A UAV that lands on its belly needs a cross beam under the floor, behind the rear landing cushions. The same beam holds the rear end of the catapult keel.

Take the floor's underside and the centre plane as datum. The belly skin's inside lies 26 mm below at the centre plane, and 24 mm below at 74 mm out. The floor is 3 mm thick and takes two tabs 20 mm wide, centred 24 mm out each side. The side plates send down tongues 3 mm thick, 66 to 69 mm out and 14 mm deep. The keel ends in a tongue 15 mm wide, 7 to 18 mm below the floor. The cushions butt on the front face from 19 to 54 mm out.

In a landing they push aft with about 500 N together. At launch the keel pulls down here with up to 370 N, and forward with part of 700 N; floor and front bulkhead take the rest. Fuel may drip on it. 20 a year.

The keel's tongue reaches 18 mm down and needs wood under it, so the beam fills the whole 26 mm between floor and belly. It is 148 mm wide, which takes it just past the side plates' tongues.

I cut it by laser from 6 mm birch plywood and varnish it. With 370 N in the middle of a 132 mm span, the moment is 12.2 N m. The keel's slot sits near mid-depth, where it costs least; the section that remains works at about 20 MPa, and birch plywood bears 30 to 40 MPa in its plane.

Fore and aft the beam is only 6 mm thick and could not carry the pull alone. Its top edge therefore lies against the floor along its full width, with two tabs through it, and the floor takes that force in its own plane. The side plates' tongues enter notches open at the top, so the plates drop in from above.

CAD program (CadQuery, mm):

```python
"""Landing beam. Takes the rear cushions' drag at landing, and the keel's pull at launch, to the floor and the tongues of both side plates.

X runs across from the centre plane, and Y up; the floor's underside lies at Y = -88. Z = 0 on the rear face, and Z points forward.
"""

import math
import cadquery as cq

SIDES = (1, -1)  # left, right
PLY = 3
HEAVY_PLY = 6
GLUE = 0.1
BEDDING = 0.15
NOSE_Y = 156
STERN_Y = 1810
BELLY = ((NOSE_Y, -68, 0), (215, -92, 35), (300, -109, 50), (410, -117, 60), (590, -116, 60), (STERN_Y, 14, 0))
DRAFT = 1.5  # deck and belly lean away from the seam, so that each half leaves its tool
SHELL = 0.9
LANDING_BEAM_Y = 575
FLOOR_Z = -88
FLOOR_HALF = (58, 74)
SIDE_PLATE_X = 66
TAB = 20
KEEL_DEPTH = 20
BEAM_TABS_X = (-24, 24)
BEAM_TONGUE = 14
HOOK_T = 3.04
LEAN = math.tan(math.radians(DRAFT))
FLOOR_TOP = FLOOR_Z + PLY
KEEL_HALF = HOOK_T / 2 + HEAVY_PLY


def eased(rows, y):
    """The size at y on straight lines whose corners are eased."""
    slope = (rows[1][1] - rows[0][1]) / (rows[1][0] - rows[0][0])
    size = rows[0][1] + slope * (y - rows[0][0])
    for (at, here, ease), (to, there, _) in zip(rows[1:], rows[2:]):
        turn = (there - here) / (to - at) - slope
        slope += turn
        size += turn * (y - at if y > at + ease else max(y - at + ease, 0) ** 2 / (4 * ease))
    return size


def window(u0, u1, v0, v1):
    """A rectangular block between these edges, as thick as the beam."""
    return (
        cq.Workplane("XY")
        .center((u0 + u1) / 2, (v0 + v1) / 2)
        .rect(abs(u1 - u0), abs(v1 - v0))
        .extrude(HEAVY_PLY)
    )


def slot(u0, u1, v0, v1):
    """The cutter of a slot for a tab between these edges, with room for the glue."""
    return window(min(u0, u1) - GLUE, max(u0, u1) + GLUE, min(v0, v1) - GLUE, max(v0, v1) + GLUE)


# The belly rises towards the stern, so the skin is tightest at the beam's rear face
half = FLOOR_HALF[1]
bottom = eased(BELLY, LANDING_BEAM_Y) + SHELL + BEDDING

result = (
    cq.Workplane("XY")
    .polyline([
        (-half, FLOOR_Z),
        (-half, bottom + LEAN * half),
        (0, bottom),
        (half, bottom + LEAN * half),
        (half, FLOOR_Z),
    ])
    .close()
    .extrude(HEAVY_PLY)
)
for x in BEAM_TABS_X:
    result = result.union(window(x - TAB / 2, x + TAB / 2, FLOOR_Z, FLOOR_TOP))
for side in SIDES:
    result = result.cut(slot(side * SIDE_PLATE_X, side * (SIDE_PLATE_X + PLY), FLOOR_Z - BEAM_TONGUE, FLOOR_Z))
result = result.cut(slot(-KEEL_HALF, KEEL_HALF, FLOOR_Z - KEEL_DEPTH + 2, FLOOR_Z - 7))
```
